Short shaft wanted, to take the drive from a belt pulley into the reducer of a robot's wrist. Zero is the rear face of the reducer's input gear; plus points into the gear.

- Gear: 14 mm bore, 25.5 deep, keyed. An M4 bolt through the gear draws the shaft in.
- Hardened seal ring, 17 × 22 × 13: from -13 to 0.
- Double-row bearing, 17 × 35 × 14: from -27 to -13. It alone locates the shaft in the housing.
- Pulley: 17 mm bore, 24 long, keyed, from -55.5 to -31.5. Its own M6 set screw, which presses on the shaft, keeps it from sliding off.

The bolt has to clamp gear, ring and bearing together. Peak torque is 22.5 N m either way, the belt pulls with 490 N, and speed reaches 2,000 rpm. The gear's end runs in grease. Quantity: 400 a year.

One collar does the locating. It is 22 mm across and fills the 4.5 mm between pulley and bearing. The bolt pulls gear, seal ring and bearing against it. For that, the 17 mm diameter ends 0.5 mm short of the gear, so the gear presses on the ring and not on the shaft.

The shaft is 80.5 mm long: 17 mm for pulley, bearing and ring, then 14 mm in the gear, where its tip stays 0.5 mm off the bottom. An M4 thread in that tip takes the bolt.

Both keyways are 5 wide, 3 deep and 20 long. On the thin end, taking only the 11 mm left under the keyway, 22.5 N m gives 16 × 22,500 / (π × 11³) = 86 MPa of shear.

It is turned from 16MnCr5, case hardened and ground, so the seats keep their size under a load that reverses constantly. The M4 thread must be masked before carburising: hardened through, it would be brittle and could crack under the bolt's pull.

The part in build123d (millimetres):

```python
"""J5 input shaft."""

import math
from collections import namedtuple
from build123d import *

PITCH = {3: 0.5, 4: 0.7, 5: 0.8, 6: 1, 8: 1.25, 10: 1.5, 12: 1.75, 16: 2}
TAP_DRILL = {3: 2.5, 4: 3.3, 5: 4.2, 6: 5, 8: 6.8, 10: 8.5, 12: 10.2, 16: 14}
KEYWAY = {14: (5, 3, 2.3), 17: (5, 3, 2.3), 19: (6, 3.5, 2.8), 35: (10, 5, 3.3), 60: (6, 3.5, 2.8), 100: (10, 5, 3.3)}
DRILL_POINT, JIG_POINT = 140, 118
PILOT_PLAY = 0.04
PLUG_TAPPED = 14


def ring_of(circle, angles):
    """Points on a bolt circle: so many at even steps, or at the angles listed."""
    if isinstance(angles, int):
        angles = [(k + 0.5) * 360 / angles for k in range(angles)]
    return [(circle / 2 * math.cos(math.radians(a)), circle / 2 * math.sin(math.radians(a))) for a in angles]


def in_groups(count, step, middles=(90, 210, 330)):
    return tuple(middle + (k - (count - 1) / 2) * step for middle in middles for k in range(count))


def moved(plane, x=0, y=0, z=0, turn=0):
    """A plane shifted along its own axes and turned about its normal."""
    return Plane(plane.location * Location((x, y, z), (0, 0, turn)))


class Reducer(namedtuple("Reducer", "ratio torque moment length head hub race body flange flange_at flange_t tapped case_screw case_circle case_count "
                                    "screw circle angles dowel dowel_angle bore gear kg")):
    """Two-stage cycloidal reducer of the RV kind. z = 0 is the face of its carrier, and the unit lies below it."""

    head_t = property(lambda r: round(0.22 * r.length))
    seat = property(lambda r: -r.flange_at - r.flange_t)  # the face of the case flange that bears on the housing
    case_holes = property(lambda r: ring_of(r.case_circle, r.case_count))
    holes = property(lambda r: ring_of(r.circle, r.angles))
    dowel_hole = property(lambda r: ring_of(r.circle, [r.dowel_angle]))


R5 = Reducer(63, 412, 1660, 62, 112, 92, 116, 128, 154, 40, 12, False, 6, 141, 12, 8, 74, in_groups(5, 28, (90, 270)), 6, 180, 26, 16, 5.5)
BELT_W = 20
Bearing = namedtuple("Bearing", "kind name bore outside width grams")
B5 = Bearing("sealed double-row angular contact", "3003", 17, 35, 14, 55)
BELT_FLOOR, BELT_Y = -152, -180.5
J5_Y = -76
J5_BEARING_Y = BELT_FLOOR + 2


def outline(points):
    """A face from its corners, (x, y) or (x, y, radius)."""
    spots, edges, bends = [Vector(*p[:2]) for p in points], [], []
    for k, (here, corner) in enumerate(zip(spots, points)):
        back, on = (spots[k - 1] - here).normalized(), (spots[(k + 1) % len(spots)] - here).normalized()
        half, radius = math.radians(back.get_angle(on)) / 2, corner[2] if len(corner) > 2 else 0
        leg = radius / math.tan(half) if radius else 0
        crown = here + (back + on).normalized() * (radius / math.sin(half) - radius) if radius else None
        bends.append((here + back * leg, crown, here + on * leg))
    for (start, crown, end), following in zip(bends, bends[1:] + bends[:1]):
        if crown is not None:
            edges.append(Edge.make_three_point_arc(start, crown, end))
        if (following[0] - end).length > 1e-6:
            edges.append(Edge.make_line(end, following[0]))
    face = Face(Wire(edges))
    return face if face.normal_at().Z > 0 else -face


def oval(x0, r0, x1, r1):
    """Two circles on the x axis and the tangents between them."""
    s = (r0 - r1) / (x1 - x0)
    c = math.sqrt(1 - s * s)
    a, b, d, e = (x0 + r0 * s, r0 * c), (x0 + r0 * s, -r0 * c), (x1 + r1 * s, -r1 * c), (x1 + r1 * s, r1 * c)
    return Face(Wire([Edge.make_three_point_arc(a, (x0 - r0, 0), b), Edge.make_line(b, d), Edge.make_three_point_arc(d, (x1 + r1, 0), e), Edge.make_line(e, a)]))


def round_solid(plane, profile):
    """The solid that a profile of (radius, z) corners makes about the plane's normal."""
    section = Plane(plane.origin, plane.x_dir, -plane.y_dir) * outline(profile)
    return Solid.revolve(section, 360, Axis(plane.origin, plane.z_dir))


def turned(plane, profile, at=((0, 0),), mode=Mode.ADD):
    add([round_solid(moved(plane, x, y), profile) for x, y in at], mode=mode)


Flat = namedtuple("Flat", "name plane face level way", defaults=(0, 1))  # a face that the casting has stock on
Seat = namedtuple("Seat", "name plane d mouth floor lead cored angle", defaults=(0, False, 45))  # a round bore or recess, and its lead-in
Groove = namedtuple("Groove", "name plane d mouth floor")  # in the wall of a bore
Recess = namedtuple("Recess", "name plane face mouth floor")
Holes = namedtuple("Holes", "name plane at kind size mouth floor")  # kind: drill, tap, plug (a passage with a fine thread), ream, counterbore, sink (by a jig drill)


def hole_sizes(holes):
    """Diameter and depth of the drill, which runs on past a thread or a reamed seat."""
    depth = abs(holes.mouth - holes.floor)
    if holes.kind == "tap":
        return TAP_DRILL[holes.size], depth + 2 * PITCH[holes.size]
    if holes.kind == "ream":
        return holes.size - 0.2, depth + 1.5
    return holes.size - (holes.kind == "plug"), depth


def machine(cuts):
    """Takes the bores, recesses and holes of a list out of the piece."""
    seats, drilled = [], []
    for cut in cuts:
        if isinstance(cut, Flat):
            continue
        way = math.copysign(1, cut.mouth - cut.floor)
        over = cut.mouth + way
        if isinstance(cut, Seat):
            r = cut.d / 2
            mouth = [(r, cut.mouth - way * cut.lead / math.tan(math.radians(cut.angle))), (r + cut.lead, cut.mouth), (r + cut.lead, over)] if cut.lead else [(r, over)]
            seats.append(round_solid(cut.plane, [(0, cut.floor), (r, cut.floor), *mouth, (0, over)]))
        elif isinstance(cut, Groove):
            drilled.append(round_solid(cut.plane, [(0, cut.floor), (cut.d / 2, cut.floor), (cut.d / 2, cut.mouth), (0, cut.mouth)]))
        elif isinstance(cut, Recess):
            seats.append(Solid.extrude(cut.plane.offset(cut.floor) * cut.face, cut.plane.z_dir * (over - cut.floor)))
        else:
            drill, depth = hole_sizes(cut)
            r, bottom = cut.size / 2, cut.mouth - way * depth
            point = [(0, bottom - way * drill / 2 / math.tan(math.radians((JIG_POINT if cut.kind in ("sink", "plug") else DRILL_POINT) / 2))), (drill / 2, bottom)]
            step = cut.mouth - way * PLUG_TAPPED if cut.kind == "plug" else cut.floor
            profile = {"drill": point, "sink": point, "counterbore": [(0, bottom), (r, bottom)]}.get(cut.kind, [*point, (drill / 2, step), (r, step)])
            drilled += [round_solid(moved(cut.plane, x, y), [*profile, (r, over), (0, over)]) for x, y in cut.at]
    for tools in (seats, drilled):
        if tools:
            add(tools, mode=Mode.SUBTRACT)


Turned = namedtuple("Turned", "outside inside")


def lathe_body(piece):
    inside = piece.inside or [(0, piece.outside[0][1]), (0, piece.outside[-1][1])]
    turned(Plane.XY, piece.outside + inside[::-1])


def key_slot(diameter, z, length):
    """The keyway of a shaft along z, on its +x side."""
    width, depth, _ = KEYWAY[diameter]
    return Recess("keyway", Plane((diameter / 2, 0, z), (0, 0, 1), (1, 0, 0)), oval((width - length) / 2, width / 2, (length - width) / 2, width / 2), 0, -depth)


J5_SHAFT_Y, J5_SHAFT_END, J5_SHAFT_TIP, J5_KEY, J5_COLLAR_D = J5_Y - R5.length + 1, 14, 25, 20, 22
J5_COLLAR = J5_BEARING_Y - B5.width - J5_SHAFT_Y
PULLEY_W = BELT_W + 4
J5_PULLEY_Z = BELT_Y + PULLEY_W / 2 - J5_SHAFT_Y
J5_SHAFT = Turned([(B5.bore / 2 - 0.5, J5_PULLEY_Z - PULLEY_W), (B5.bore / 2, J5_PULLEY_Z - PULLEY_W + 0.5), (B5.bore / 2, J5_PULLEY_Z), (J5_COLLAR_D / 2, J5_PULLEY_Z),
                   (J5_COLLAR_D / 2, J5_COLLAR), (B5.bore / 2, J5_COLLAR), (B5.bore / 2, -2), (B5.bore / 2 - 0.6, -0.5), ((J5_SHAFT_END - PILOT_PLAY) / 2, -0.5),
                   ((J5_SHAFT_END - PILOT_PLAY) / 2, J5_SHAFT_TIP - 0.5), (J5_SHAFT_END / 2 - 0.5, J5_SHAFT_TIP)], None)
J5_KEYS = ((J5_PULLEY_Z - PULLEY_W / 2, B5.bore), (J5_SHAFT_TIP / 2, J5_SHAFT_END))  # place and diameter
J5_SHAFT_CUTS = [*[key_slot(d, z, J5_KEY) for z, d in J5_KEYS], Holes("draw bolt", Plane.XY, [(0, 0)], "tap", 4, J5_SHAFT_TIP, J5_SHAFT_TIP - 11)]

with BuildPart() as shaft:
    lathe_body(J5_SHAFT)
    machine(J5_SHAFT_CUTS)

result = shaft.part
```
